On the tail of a drone, a T-shaped control antenna has to be clipped on and pulled off by hand, without tools.

- The antenna's stem is 4.2 mm in diameter and lies along the direction of flight.
- The holder hangs between two lugs whose inner faces are 21 mm apart. One 2.2 mm tapping screw goes through each lug, on a common cross axis, and reaches about 4.4 mm into the holder.
- The stem's axis is midway between the lugs and 2.1 mm below the screw axis.
- Above is a sloping tray floor, 3.5 mm over the screw axis and falling toward the tail by 24 degrees.
- The stem is pushed in from below.
- It sees vibration, grass and cold. Make 1,000 a year.

Two tiny spring jaws inside a small block suit PA12 powder printing: nylon flexes, and the gaps around the jaws need no tool.

The block is 20.8 mm wide, 0.1 mm clear of each lug, and 7 mm long. Its top is cut to the tray's slope, so it lies against the tray and cannot turn on its screws. Pilot holes of 1.7 mm, 5.5 mm deep, take the tapping screws from both sides.

The stem lies in a 4.2 mm bore that opens downward through a 3.7 mm mouth. Each jaw therefore gives 0.25 mm as the stem snaps in. To allow that, the jaws are only 0.9 mm thick and stand free in a 0.9 mm gap, joined to the block by a neck above the stem.

About 1 mm of nylon remains between that gap and the end of each pilot hole. The jaws' life over many snaps, above all in the cold, is still to be tested.

CAD program (CadQuery, mm):

```python
"""Antenna holder. It clips the stem of the control receiver's T antenna.

x runs across the drone from midway between the lugs, y toward the tail and z up; the screw axis is at y = 96, z = 12.3.
"""

import cadquery as cq

TAPPING_PILOT = 1.7
PRINT_PLAY = 0.2
PILOT_DEPTH = 6
TRAY_HALF = 12.5
TRAY_SIDE = [(84.5, 21), (111, 9), (114, 14), (93, 27.3)]  # its top has a pocket for a 20 mm satellite receiver
LUG_T, LUG_SCREW, LUG_SIDE, LUG_R = 2, (96, 12.3), [(92.5, 9), (99.5, 9), (99.5, 15), (92.5, 18)], 2
STEM_D, STEM_SLIT, STEM_Z, JAW_T, JAW_GAP = 4.2, 3.7, 10.2, 0.9, 0.9  # two thin jaws, each of which gives 0.25 mm

half, jaw = TRAY_HALF - LUG_T - PRINT_PLAY / 2, STEM_D / 2 + JAW_T

tray = cq.Workplane("YZ").polyline(TRAY_SIDE).close().extrude(TRAY_HALF, both=True)

clip = (
    cq.Sketch()
    .circle(jaw + JAW_GAP)
    .circle(jaw, mode="s")
    .push([(0, jaw)])
    .rect(STEM_D, 2 * jaw, mode="s")
    .reset()
    .circle(STEM_D / 2)
    .push([(0, -STEM_D / 2)])
    .rect(STEM_SLIT, STEM_D)
    .reset()
    .clean()
)
slits = cq.Workplane("XZ", origin=(0, LUG_SCREW[0], STEM_Z)).placeSketch(clip).extrude(TRAY_HALF, both=True)

part = (
    cq.Workplane("YZ")
    .polyline(LUG_SIDE)
    .close()
    .extrude(half, both=True)
    .edges("|X and <Z")
    .fillet(LUG_R)
    .cut(tray)
    .cut(slits)
)
for side in (1, -1):
    pilot = (
        cq.Workplane("YZ", origin=(side * half, *LUG_SCREW))
        .circle(TAPPING_PILOT / 2)
        .extrude(-side * (PILOT_DEPTH - 0.5))
    )
    part = part.cut(pilot)

result = part
```
